One long side of a guard over slow-turning shafts must let people see in. It stands on the 6 mm wide top edge of a wall and closes the 31 mm between that edge and a lid, over a length of 204 mm; supports inside reach right up to the wall's inner face, so nothing may stand inward of it. The lid is held down by M2.5 screws, 12 mm long and passing 3 mm of lid, 41 mm from each end of this side and 2.5 mm out from the wall's inner face. It bears only the touch of a hand, indoors, and one is needed a year. Two screws through the opposite long side hold the guard to the supports.

The side must be clear and carries no load, so I use acrylic sheet, laser-cut to 204 x 31 mm. The laser leaves clear edges, and a single piece needs no mould.

The lid's screws decide the thickness. They go into the top edge, and 5 mm sheet leaves 1.25 mm on each side of an M2.5 thread. It also fits on the 6 mm wall with its inner face flush. The threads are 10 mm deep, more than the 9 mm the screws reach, because acrylic threads are weak and want length.

There are no holes in the face and no fixing at the foot. The pane hangs on the lid and just stands on the wall, so the guard lifts off as one piece once the opposite side's two screws are out.

CAD program (build123d, mm):

```python
"""Near pane, drawn lying on its inner face, with its top edge on y = 0 and its foot toward -y."""

from build123d import *

PITCH = {2.5: 0.45, 3: 0.5, 4: 0.7, 5: 0.8, 6: 1.0}  # ISO 261 coarse
TAP_DEPTH = {2.5: 10, 3: 9, 4: 10.5, 5: 13, 6: 15}
NEAR_H = 64
FLOOR_T = 12
AXIS_H = 38  # the shafts' axis over the floor inside the guard
UNDER = -AXIS_H - FLOOR_T
MOTOR_X = 58
COVER_X = -146
COVER_Z = 45
PANE_T = 5
COVER_L = MOTOR_X - COVER_X
NEAR_PANE_H = COVER_Z - UNDER - NEAR_H
LID_SIDE_X = [41, COVER_L - 41]
REAR = (1, 0, 0)
AWAY = (0, 1, 0)


def seat(way, *point):
    """The place at a point of a face that looks that way."""
    return Plane(origin=point, x_dir=AWAY if way[0] else REAR, z_dir=way).location


def drilled(d, way, points, depth=None):
    """Plain holes into a face, through or to a depth."""
    with Locations(*[seat(way, *p) for p in points]):
        if depth:
            Cylinder(d / 2, depth, align=(Align.CENTER, Align.CENTER, Align.MAX), mode=Mode.SUBTRACT)
        else:
            Hole(d / 2)


def tapped(m, way, points, depth=None):
    """Blind threads, with the tap drill three pitches deeper."""
    depth = depth or TAP_DEPTH[m]
    drilled(m, way, points, depth)
    drilled(m - PITCH[m], way, points, depth + 3 * PITCH[m])


with BuildPart() as pane:
    Box(COVER_L, NEAR_PANE_H, PANE_T, align=(Align.MIN, Align.MAX, Align.MIN))
    tapped(2.5, AWAY, [(x, 0, PANE_T / 2) for x in LID_SIDE_X])

result = pane.part
```
